- Holds the tail end of a six-cell lithium battery in an underwater scooter. Datum: pack axis and the holder's outer face, z 0.
- Three cells, Ø21.4, stand at z 2.3 on a 13.6 radius at 60°, 180° and 300°. Springy heat pads push them inward.
- Copper strips 0.3 thick lie under them at z 2.0: a 6 wide tab from the 60° cell, leaving at 170°, and a bridge joining the other two, with a tongue at 240°. They are laser-welded from outside, at each cell's centre.
- A Ø4.8 sleeved rod runs through the middle.
- Two boards, 28 wide and 1.6 thick, stand from z 2 at 120° and 240°, inner faces 19.25 out. Leads pass outside them.
- Tube bore Ø55.4, with a key 10 wide reaching in to 25 at 0°.
- Up to 25 V between strips and cans; a cell may overheat.
- 20,000 a year.

Fire and insulation settle the material: flame-retardant PC-ABS, moulded in a plain two-part tool, since every cup, hole and gap opens along the axis.

The floor is 2 mm thick. The cups are 8 mm high and 21.9 mm across, so any cell drops in. Each cup is set 0.25 mm outward, which puts all the play on the outer side; the pads then press the cells against the inner walls and their places stay fixed.

Seats 0.2 mm high surround the strips with 0.15 mm of side play. The strips stand 0.1 mm proud, so the cells rest on copper and the welds close without a gap. An 8 mm hole under each cell admits the beam.

Tab and bridge leave through gaps in their own cups. The wall of the cell next to the tab stays whole, because that can is at another voltage.

Corner guides 4 mm high hold the boards, and the rim is notched for the leads and the tube's key.

The part in CadQuery (millimetres):

```python
"""End holder. At the tail, with the pack's minus."""

import math
import cadquery as cq

KEY_W, KEY_X = 10, 25  # rib inside the tube, clocks all that slides in
KEY_PLAY = 0.3
KEY_FLAT = KEY_X - KEY_PLAY
BOARD_T = 1.6
CELL_D = 21.4
CELL_R = 13.6
CELLS = (60, 180, 300)
POCKET_R, CUP_WALL, CUP_H = 10.95, 1.25, 8
CUP_R = CELL_R + POCKET_R - CELL_D / 2  # each cup lies out by its play, so the gap pad presses its cell on the inner walls and stays squeezed
HUB_FROM, HUB_TO = 3.5, 11  # the inner walls, between the cells
HOLDER_R = 27.2
HOLDER_T = 2
SEAT_H = 0.2
WELD_HOLE = 8
STRIP_W = 6
STRIP_AIM = 110
STRIP_PLAY = 0.15
STRIP_CORNER = 0.5
PADDLE = 10
GATE_L = 13
TAB_L = 12.8
BRIDGE_FROM, BRIDGE_TO, BRIDGE_TAB, TONGUE_W = 7.2, 14.5, 17.5, 4
SIDE_BOARD_W = 28
SIDE_BOARD_X = 19.25
GUIDE_H, LEAD_NOTCH = 4, 20
BATTERY_SIDE, CONTROL_SIDE = 120, 240
ROD_HOLE = 5.2


def polar(r, angle):
    return r * math.cos(math.radians(angle)), r * math.sin(math.radians(angle))


def turned(points):
    """A solid of revolution about Z from its (radius, height) profile."""
    return cq.Workplane("XZ").polyline(points).close().revolve(360, (0, 0), (0, 1))


def key_notch():
    notch = cq.Workplane("XY").box(6, KEY_W + 2 * KEY_PLAY, HOLDER_T, centered=(False, True, False))
    return notch.edges("|Z").fillet(0.6).translate((KEY_FLAT, 0, 0))


def paddle(x, y):
    """The eight corners of a strip's end about a cell's axis, anticlockwise from -x."""
    a, b = PADDLE / 2, STRIP_W / 2
    return [(x + u, y + v) for u, v in ((-a, -b), (-b, -a), (b, -a), (a, -b), (a, b), (b, a), (-b, a), (-a, b))]


def tab_outline(length):
    corners = paddle(0, 0)
    return [*corners[:4], (length, -STRIP_W / 2), (length, STRIP_W / 2), *corners[4:]]


BRIDGE_PADDLE = paddle(*polar(CELL_R, 60))
BRIDGE_OUTLINE = [(BRIDGE_TAB, TONGUE_W / 2), (BRIDGE_TO, TONGUE_W / 2), (BRIDGE_PADDLE[4][0], STRIP_W), *BRIDGE_PADDLE[4:], BRIDGE_PADDLE[0], (BRIDGE_FROM, TONGUE_W / 2)]
BRIDGE_OUTLINE += [(x, -y) for x, y in reversed(BRIDGE_OUTLINE)]


def strip_seat(corners):
    """The room for a strip, with its play, as deep as the raised floor."""
    plan = cq.Face.makeFromWires(cq.Wire.makePolygon([cq.Vector(x, y, 0) for x, y in corners], close=True))
    plan = plan.fillet2D(STRIP_CORNER, plan.Vertices())
    seat = cq.Workplane("XY").add(plan.outerWire()).toPending().offset2D(STRIP_PLAY, "arc").extrude(SEAT_H)
    return seat.translate((0, 0, HOLDER_T))


def cups(z):
    """Three closed cups that share their inner walls; they stand at z and point up."""
    r, tip = POCKET_R + CUP_WALL, z + CUP_H
    outside = turned([(0, z), (r, z), (r - 0.1, tip), (0, tip)])
    pocket = turned([(0, z), (POCKET_R, z), (POCKET_R + 0.1, tip - 0.6), (POCKET_R + 0.4, tip), (0, tip)])
    walls = turned([(0, z), (HUB_TO, z), (HUB_TO - 0.1, tip), (0, tip)])
    for cell in CELLS:
        walls = walls.union(outside.translate((*polar(CUP_R, cell), 0)))
    for cell in CELLS:
        walls = walls.cut(pocket.translate((*polar(CUP_R, cell), 0)))
    return walls.cut(turned([(0, z), (HUB_FROM, z), (HUB_FROM + 0.1, tip), (0, tip)]))


def gate(cell, width, z):
    """The gap in a cup's wall through which the tab leaves its cell. The next cell's wall stays whole."""
    return (
        cq.Workplane("XY", origin=(*polar(CELL_R, cell), z))
        .transformed(rotate=(0, 0, cell + STRIP_AIM))
        .center(GATE_L / 2, 0)
        .rect(GATE_L, width)
        .extrude(CUP_H + 1, taper=-1)
    )


def bridge_gate(valley):
    """The gap for a bridge. It leaves the inner wall as a post in the bridge's notch."""
    x, y = BRIDGE_FROM - STRIP_PLAY, polar(CELL_R, 60)[1]
    far = polar(GATE_L, 40)
    return (
        cq.Workplane("XY", origin=(0, 0, HOLDER_T))
        .transformed(rotate=(0, 0, valley))
        .polyline([(x, -y), (x + far[0], far[1] - y), (x + far[0], y - far[1]), (x, y)])
        .close()
        .extrude(CUP_H + 1, taper=-1)
    )


tab_cell = CELLS[0]

valley = tab_cell + 180
tab = (
    strip_seat(tab_outline(TAB_L))
    .rotate((0, 0, 0), (0, 0, 1), tab_cell + STRIP_AIM)
    .translate((*polar(CELL_R, tab_cell), 0))
)
bridge = strip_seat(BRIDGE_OUTLINE).rotate((0, 0, 0), (0, 0, 1), valley)
x0, x1, y = SIDE_BOARD_X - 1.2, SIDE_BOARD_X + BOARD_T + 0.2, SIDE_BOARD_W / 2 + 0.15

holder = cq.Workplane("XY").circle(HOLDER_R).extrude(HOLDER_T).cut(key_notch())
lead_notch = (
    cq.Workplane("XY")
    .box(10, LEAD_NOTCH, HOLDER_T, centered=(True, True, False))
    .edges("|Z")
    .fillet(2)
    .translate((x1 + 5.3, 0, 0))
)
for angle in (BATTERY_SIDE, CONTROL_SIDE):
    holder = holder.cut(lead_notch.rotate((0, 0, 0), (0, 0, 1), angle))  # for the leads
holder = holder.union(cups(HOLDER_T))

# raised floors in the cups, a little lower than the strips that lie in them
floors = (
    cq.Workplane("XY", origin=(0, 0, HOLDER_T))
    .pushPoints([polar(CUP_R, cell) for cell in CELLS])
    .circle(POCKET_R + CUP_WALL / 2)
    .extrude(SEAT_H)
    .union(cq.Workplane("XY", origin=(0, 0, HOLDER_T)).circle(HUB_FROM + 1).extrude(SEAT_H))
    .cut(tab)
    .cut(bridge)
)
holder = holder.union(floors)

rod_hole = cq.Workplane("XY").circle(ROD_HOLE / 2).extrude(2 * HOLDER_T)
weld_holes = (
    cq.Workplane("XY")
    .pushPoints([polar(CELL_R, cell) for cell in CELLS])
    .circle(WELD_HOLE / 2)
    .extrude(2 * HOLDER_T)
)  # for the welder's beam
holder = holder.cut(rod_hole).cut(weld_holes)
holder = holder.cut(gate(tab_cell, STRIP_W + 2 * STRIP_PLAY, HOLDER_T)).cut(bridge_gate(valley))

# corner guides for the two long boards
for angle in (BATTERY_SIDE, CONTROL_SIDE):
    for side in (1, -1):
        corner = [(x0, y), (x1, y), (x1, y - 3.5), (x1 + 1.3, y - 3.5), (x1 + 1.3, y + 0.5), (x1 + 0.5, y + 1.3), (x0, y + 1.3)]
        guide = (
            cq.Workplane("XY", origin=(0, 0, HOLDER_T))
            .transformed(rotate=(0, 0, angle))
            .polyline([(u, side * v) for u, v in corner[::side]])
            .close()
            .extrude(GUIDE_H, taper=1)
        )
        holder = holder.union(guide)

result = holder
```
